Needed: 400 small clamps a year that hold a flat flexing cable still, so that no tug reaches its socket. The cable is 14.5 mm wide and 0.3 mm thick and lies on a flat metal face. Two M3 threads in that face stand 20 mm apart, 10 mm to either side of the cable's middle. So it is for 200 of the clamps. The other 200 hold the cable where it is folded at 45° to turn a corner and lies double, 0.6 mm thick. There the clamp stands square across the crease, with one thread 3.6 mm outside it, and the face is a 0.8 mm steel sheet with clearance holes over the threads. A self-adhesive foam pad, 12 × 8 mm and 2 mm thick, goes between clamp and cable and should be squeezed by a quarter. The screws will be driven tight, and that must not crush the cable.

The squeeze has to come from the clamp's shape and not from the fitter's wrist. So the strap stands on two feet that meet the metal face. They are as high as the cable plus the pad at 1.5 mm, three quarters of its free thickness: 1.8 mm on the single cable and 2.1 mm on the fold. One height can't serve both: on the fold, feet of 1.8 mm would leave the pad 1.2 mm, a squeeze of 40%. So 200 clamps are printed with each height. The program builds the one for the fold, and with FLAT_LAYERS at 1 the other. The eye doesn't catch 0.3 mm, so the strap's top has a dimple, 2 mm across and 0.5 mm deep, for each layer of cable: two on the clamp for the fold, one on the other.

The feet keep their height only as long as the PA12 bears the screws. Each foot has 21 mm² on the metal. An M3 screw driven to 1 N·m pulls with about 1.7 kN, which is 80 MPa on the foot, and PA12 yields near 45 MPa: the foot would sink and the pad would get more. So the screwdriver is set to 0.3 N·m. That gives about 500 N, or 24 MPa on the foot and 30 MPa under a 5.7 mm screw head.

The strap is 28 mm long, 8 mm wide and 2 mm thick, with round ends. Each foot is a 6.4 mm disc round its 3.4 mm screw hole, cut flat on the inside. The flats stand 15 mm apart and guide the unfolded cable with 0.25 mm a side; 0.8 mm of wall is left between flat and hole.

PA12 from the powder printer suits the size and number, needs no tool, and has no sharp metal edge to cut the cable.

The part in CadQuery (millimetres):

```python
"""Cable clamp."""

import cadquery as cq

CLEAR = {2.5: 2.9, 3: 3.4, 4: 4.5, 5: 5.5}
FLAT_T = 0.3
FLAT_LAYERS = 2  # of cable under the clamp: 2 on the fold, 1 elsewhere; 200 clamps a year of each
FLAT_WAYS = 28
FLAT_PITCH = 0.5
FLAT_W = (FLAT_WAYS + 1) * FLAT_PITCH
STRAP_PITCH = 20
STRAP_W = 8
STRAP_T = 2
STRAP_FOOT_D = 6.4
PAD_SIZE = (12, 8, 1.5)
STRAP_GAP = FLAT_W + 0.5  # between a clamp's feet

STRAP_HOLES = [(s * STRAP_PITCH / 2, 0) for s in (-1, 1)]
STRAP_FOOT = FLAT_LAYERS * FLAT_T + PAD_SIZE[2]
DIMPLE_D, DIMPLE_DEEP = 2, 0.5
DIMPLES = [(4 * k + 2 - 2 * FLAT_LAYERS, 0) for k in range(FLAT_LAYERS)]  # one for each layer, to tell the clamps apart

feet = (
    cq.Workplane("XY")
    .pushPoints(STRAP_HOLES)
    .circle(STRAP_FOOT_D / 2)
    .extrude(STRAP_FOOT)
    .cut(cq.Workplane("XY").box(STRAP_GAP, STRAP_W, STRAP_FOOT, centered=(True, True, False)))
)

result = (
    cq.Workplane("XY")
    .workplane(offset=STRAP_FOOT)
    .slot2D(STRAP_PITCH + STRAP_W, STRAP_W)
    .extrude(STRAP_T)
    .union(feet)
    .faces(">Z")
    .workplane(origin=(0, 0, 0))
    .pushPoints(STRAP_HOLES)
    .hole(CLEAR[3])
    .faces(">Z")
    .workplane(origin=(0, 0, 0))
    .pushPoints(DIMPLES)
    .hole(DIMPLE_D, DIMPLE_DEEP)
)
```
